The cover of an office file needs an outer skin that carries the colour, resists rubbing on shelves and folds at both hinges 10,000 times. It goes round one 2.2 mm greyboard that, when shut, is 318 mm high, 285 mm deep and 80 mm across, with a 45 degree flat starting 5 mm from each spine corner. A polypropylene label pocket is welded to its spine, and a paper lining inside comes to 4 mm from the cover's edges. Holes must stay open: one of 26.4 mm in mid-spine, 97 mm above the bottom edge; two slots of 40.4 x 10.4 mm in the front, centred 40 mm from the spine and 40 mm either side of mid-height, long side across the cover; and four of 4.2 mm in the back, 28 and 56 mm from the spine and 29 mm either side of mid-height. We need 2,000,000 a year.

The label pocket settles the material: polypropylene welds to polypropylene, and it also stands repeated folding. A film of 0.08 mm is enough, because the board gives the stiffness.

One die-cut piece covers back, spine and front, so there is no seam at the hinges. It is corona treated so that glue holds, and pasted to the board. It then wraps round all the outer edges and turns in 14 mm on the inside. The lining stops 4 mm from the edge, so it laps the film by 10 mm and hides the raw edge. The corners are mitred on the die, so that the turn-ins don't pile up.

The holes are punched through film, board and lining together, in one stroke, so they need no lining up between layers.

The part in CadQuery (millimetres):

```python
"""Wrap. One film round the board: outer skin, edges and turn-ins."""

from math import radians, tan
import cadquery as cq

WIDTH, DEPTH, HEIGHT = 80, 285, 318
FILM, BOARD, PAPER = 0.08, 2.2, 0.2  # PP wrap, greyboard and its lining
COVER = FILM + BOARD + PAPER
BEVEL, CREASE_R = 5, 4.5  # each hinge is two scored creases with a flat at 45 degrees between; the crushed scores keep their thickness
TURN_IN = 14
EYELET_T = 0.4
EYELET_FLANGE = 2.4
EYELET_PLAY = 0.2
RING_D, RING_Z = 30, 97
SLOT_L, SLOT_W, SLOT_Y = 44, 14, 40
PITCH = 80
HOOK_R = 19
CROWN_L = 2
RIVETS = [(side * 29, y) for y in (8, 36) for side in (-1, 1)]  # holes in the back: distance from mid-height, and from AXLE_Y
RIVET_HOLE = 4.2
AXLE_Y = SLOT_Y - HOOK_R - CROWN_L / 2
BACK = cq.Plane(origin=(-WIDTH / 2, 0, HEIGHT / 2), xDir=(0, 1, 0), normal=(1, 0, 0))
SPINE = cq.Plane(origin=(0, 0, HEIGHT / 2), xDir=(-1, 0, 0), normal=(0, 1, 0))
FRONT = cq.Plane(origin=(WIDTH / 2, 0, HEIGHT / 2), xDir=(0, 1, 0), normal=(-1, 0, 0))


def hole_for(size):
    return size - 2 * (EYELET_FLANGE - EYELET_T - EYELET_PLAY)


BACK_HOLES = [(AXLE_Y + y, x) for x, y in RIVETS]
SPINE_HOLES = [(0, RING_Z - HEIGHT / 2)]
FRONT_HOLES = [(SLOT_Y, side * PITCH / 2) for side in (-1, 1)]


def punches():
    """The holes are punched at one stroke through the pasted cover; each layer's die lists them."""
    back = cq.Workplane(BACK).pushPoints(BACK_HOLES).circle(RIVET_HOLE / 2).extrude(COVER)
    spine = cq.Workplane(SPINE).pushPoints(SPINE_HOLES).circle(hole_for(RING_D) / 2).extrude(COVER)
    front = cq.Workplane(FRONT).pushPoints(FRONT_HOLES).slot2D(hole_for(SLOT_L), hole_for(SLOT_W)).extrude(COVER)
    return back.union(spine).union(front)


def fold(depth, end):
    """Corners of the shut cover in plan, at a depth under its outer face, from the back's fore edge to the front's."""
    x, inset = WIDTH / 2 - depth, BEVEL + depth * tan(radians(22.5))
    return [(-x, end), (-x, inset), (inset - WIDTH / 2, depth), (WIDTH / 2 - inset, depth), (x, inset), (x, end)]


def block(depth, edge):
    """All that lies within the shut cover, from a depth under its outer face, with the creases rounded."""
    return (
        cq.Workplane("XY", origin=(0, 0, edge))
        .polyline(fold(depth, DEPTH - edge))
        .close()
        .extrude(HEIGHT - 2 * edge)
        .edges("|Z and (not >Y)")
        .fillet(CREASE_R - depth)
    )


def layer(depth, thickness, edge):
    """A sheet round back, spine and front, at a depth under the outer face, and short of the cover's edges by edge."""
    return block(depth, edge).cut(block(depth + thickness, edge))


result = (
    layer(0, BOARD + 2 * FILM, 0)
    .cut(layer(FILM, BOARD, FILM))
    .cut(layer(BOARD, 2 * PAPER, TURN_IN))
    .cut(punches())
)
```
